Job: close the top of a sideboard's rear frame, hold the back panels, and anchor both the top and the wall straps.

Datum: middle of the span, rear face of the frame, top of the case.

- Rear posts 24 mm thick stand 1440 mm apart. Their inner faces have a full-length groove 5.2 mm wide and 12 deep, centred 8 mm from the rear face.
- Three back panels with 5 mm edges, and two uprights between them with 5 mm stubs, lie in that same plane. They end 36.5 mm below the datum.
- Four sliding clamps pull the top down. Their tongues, 8 mm thick with undersides 18 mm below the datum, enter the front face by 6 mm and may shift 3 mm deeper.
- Two straps are screwed to the rear face, 494 mm either side of the middle, with 4 mm screws that enter 18 mm. Each pulls with 100 N.
- 400 a year, for heated rooms.

Panels, uprights and clamps all meet this rail in grooves, so straight router passes make most of it. It is acacia, 24 mm thick like the posts and 48 mm high, lacquered.

The lower edge has a groove 5.2 mm wide and 12 deep, in the plane of the posts' grooves. It takes the panels and the uprights' stubs with 0.5 mm to spare above them. Stub tenons 5 mm thick and 11.5 long fit the posts' grooves, so the posts need no separate mortises.

A second groove in the front face, 8.5 mm high and 9 deep, gives the clamps their 3 mm of movement. It leaves 10 mm of wood above for the tongues to pull against.

Strap pilots are 2.8 mm wide and 20 deep, at mid-height between the two grooves. At an assumed 15 N/mm², a screw holds about 4 × 18 × 15 ≈ 1080 N against 100.

The model, in FreeCAD:

```python
"""Rear top rail.

The origin is the centre of the rail's body, 12 mm in front of the brief's datum and 24 mm below it; +Y points to the rear.
"""

import FreeCAD as App
import Part
from FreeCAD import Vector

WIDTH = 1600
HEIGHT = 900
FIT, ROOM = 0.2, 0.5  # glue play across a joint, and under the end of a tenon or tongue
TOP_T = 22
OVERHANG = 32
SIDE = WIDTH / 2 - OVERHANG
POST, DRAWER_POST = 48, 42
OPENING = 2 * (SIDE - POST)
BAY = (OPENING + DRAWER_POST) / 3
CASE_TOP = HEIGHT - TOP_T
BOTTOM_RAIL = 48
REAR_T = 24
PLY_EDGE = 5
REAR_TOP_Z = CASE_TOP - BOTTOM_RAIL / 2
REAR_GROOVE, REAR_PANEL_Y = 12, 4  # groove for back panels and stub tenons: depth, offset
STUB = REAR_GROOVE - ROOM
SHORT_SCREW = (4, 20)
PILOT = {3: 2.1, 4: 2.8}
BUTTON_T = 17
BUTTON_TONGUE_T = 8
BUTTON_GROOVE = 9
BUTTON_DRAW = 1  # a button stands shy of the top, so that its screw draws the top on to the case
BUTTON_Z = CASE_TOP - BUTTON_DRAW - BUTTON_T
STRAP_X = -BAY, BAY


def centred_box(length, width, height, centre):
    corner = centre - Vector(length / 2, width / 2, height / 2)
    return Part.makeBox(length, width, height, corner)


tenons = centred_box(OPENING + 2 * STUB, PLY_EDGE, BOTTOM_RAIL, Vector(0, REAR_PANEL_Y, 0))

panel_groove = centred_box(
    WIDTH, PLY_EDGE + FIT, 2 * REAR_GROOVE, Vector(0, REAR_PANEL_Y, -BOTTOM_RAIL / 2)
)

button_groove = Part.makeBox(
    OPENING,
    BUTTON_GROOVE,
    ROOM + BUTTON_TONGUE_T,
    Vector(-OPENING / 2, -REAR_T / 2, BUTTON_Z - ROOM - REAR_TOP_Z),
)

pilots = [
    Part.makeCylinder(PILOT[SHORT_SCREW[0]] / 2, SHORT_SCREW[1], Vector(x, REAR_T / 2, 0), Vector(0, -1, 0))
    for x in STRAP_X
]

rail = centred_box(OPENING, REAR_T, BOTTOM_RAIL, Vector(0, 0, 0)).fuse(tenons)
for tool in [panel_groove, button_groove] + pilots:
    rail = rail.cut(tool)

result = rail.removeSplitter()
Part.show(result)
```
